A hand orthosis lifts each finger and the thumb with an elastic cord, and a spring over each digit holds the cord's guide up. Measured from the M3 screw at the spring's root, the guide's 4.4 mm barrel stands at 53 mm. The support below is flat to 4.5 mm, then falls away on a 75 mm radius up to 20 mm. The cord pulls the guide down with 10 N when the digit is straight, and only 8.5 mm is free below it; in a fist the pull is 20 N, many times a day. A bend-sensing strip lies on top, 3.6 to 9.9 mm to one side of the centre line and as far as 63 mm, so the spring must bend enough to be read. Each year takes 150.

Room below the guide sets the stiffness, and the fist sets the stress. The strip needs 10 mm on its side; 5 mm on the other makes the spring 15 mm wide. At 0.6 mm thick it sinks 10 × 48.5³ / (3 × 190,000 × 0.27) = 7.4 mm under 10 N, within the 8.5 mm. At 0.5 mm it would sink about 13 mm and touch.

In a fist it rolls onto the curved support, which limits the stress to 190,000 × 0.6 / (2 × 75) = 760 MPa. At 20 N contact ends about 19 mm from the root, still on the support. Extra-hard 301 spring strip bears that repeatedly.

It is laser-cut flat, along the rolling direction. The edges are brushed, since it is too limp to tumble. It has a 3.4 mm hole at the root, so it can be aimed along the digit before tightening, and a 4.4 mm hole for the guide. The one-sided outline can be turned over for a strip on the other side.

The part in FreeCAD (millimetres):

```python
"""Leaf."""

import math
import FreeCAD as App
import Part
from FreeCAD import Vector

LEAF_T, LEAF_NARROW, LEAF_WIDE, LEAF_EYELET, LEAF_TIP, LEAF_TAIL = 0.6, 5, 10, 53, 78, -7
EYELET_PUNCH = 4.4
M3_CLEAR = 3.4


def round_outline(*circles):
    """The face that a taut band makes round circles (x, y, radius), given anticlockwise."""
    spans = []
    for (x0, y0, r0), (x1, y1, r1) in zip(circles, circles[1:] + circles[:1]):
        out = math.atan2(y1 - y0, x1 - x0) - math.acos((r0 - r1) / math.hypot(x1 - x0, y1 - y0))
        a, b = [Vector(x + r * math.cos(out), y + r * math.sin(out), 0) for x, y, r in ((x0, y0, r0), (x1, y1, r1))]
        spans.append((a, b, out))
    edges = []
    for (a, b, start), (_, _, end), (x, y, r) in zip(spans, spans[1:] + spans[:1], circles[1:] + circles[:1]):
        edges.append(Part.LineSegment(a, b).toShape())
        circle = Part.Circle(Vector(x, y, 0), Vector(0, 0, 1), r)
        edges.append(Part.ArcOfCircle(circle, start, end).toShape())
    return Part.Face(Part.Wire(edges))


def leaf_outline():
    return round_outline((0, 0, LEAF_NARROW), (LEAF_TIP - 5, 5 - LEAF_NARROW, 5), (LEAF_TIP - 5, LEAF_WIDE - 5, 5), (LEAF_TAIL + 3, LEAF_WIDE - 3, 3))


leaf = leaf_outline().translated(Vector(0, 0, -LEAF_T / 2)).extrude(Vector(0, 0, LEAF_T))
leaf = leaf.cut(Part.makeCylinder(M3_CLEAR / 2, LEAF_T + 2, Vector(0, 0, -LEAF_T / 2 - 1)))
leaf = leaf.cut(Part.makeCylinder(EYELET_PUNCH / 2, LEAF_T + 2, Vector(LEAF_EYELET, 0, -LEAF_T / 2 - 1)))

result = leaf
Part.show(result)
```
